Each prize cabinet has two clear side panes, 5 mm thick, and two acrylic mirrors, 2 mm thick. All four need their upper edges held to the steel wall. We want one part number for both jobs, 2,400 pieces a year.

Datum: midway between the two studs that serve each edge.
- M3 studs, 160 mm apart. They stand 10.8 mm out of the wall at the panes and 6.8 mm at the mirrors. Nuts are 2.4 mm high.
- The pane's or mirror's upper edge is 10 mm above the stud line.
- At the panes, the window opening begins 10 mm below the stud line, and nothing should show in it.
- At the panes, other fittings begin 105 mm to either side.
- The load is the sheet's own weight, under 0.5 kg, and hands pushing on it. Indoors, white.

The short mirror studs decide the thickness. They stand 6.8 mm out; less 2 mm of mirror and 2.4 mm of nut, 2.4 mm remains for the strip and some spare thread. A 1 mm strip leaves 1.4 mm of thread past the nut. On the panes there is more than enough.

The strip is a flat blank, 200 x 20 mm, laser-cut from DC01 and powder coated white. At 20 mm high it reaches from the sheet's upper edge exactly to the window opening, so it bears on the full height of the covered acrylic and shows none of itself in the window. At 200 mm long it presses on most of the upper edge and clears the fittings at each end by 5 mm.

Two 3.4 mm holes, 160 mm apart, take the studs. The blank is symmetrical both ways, and its corners are rounded to 2 mm for the hands that refill the prizes.

The model, in FreeCAD:

```python
"""Top strip."""

import FreeCAD as App
import Part
from FreeCAD import Vector

COVER = 1.0  # the strip's thickness
M2, M2_5, M3, M4, M6 = 2, 2.5, 3, 4, 6
CLEAR = {M2: 2.4, M2_5: 2.9, M3: 3.4, M4: 4.5, M6: 6.6}
TOP_STRIP, TOP_STUDS = (200, 20), 160  # over the upper edges of windows and mirrors


def circles(spots, d):
    return [Part.makeCylinder(d / 2, COVER, Vector(x, y, 0)) for x, y in spots]


length, width = TOP_STRIP
bar = Part.makeBox(length, width, COVER, Vector(-length / 2, -width / 2, 0))
corners = [e for e in bar.Edges if e.BoundBox.ZLength > COVER / 2]
bar = bar.makeFillet(2, corners)
bar = bar.cut(circles([(-TOP_STUDS / 2, 0), (TOP_STUDS / 2, 0)], CLEAR[M3]))

result = bar
Part.show(result)
```
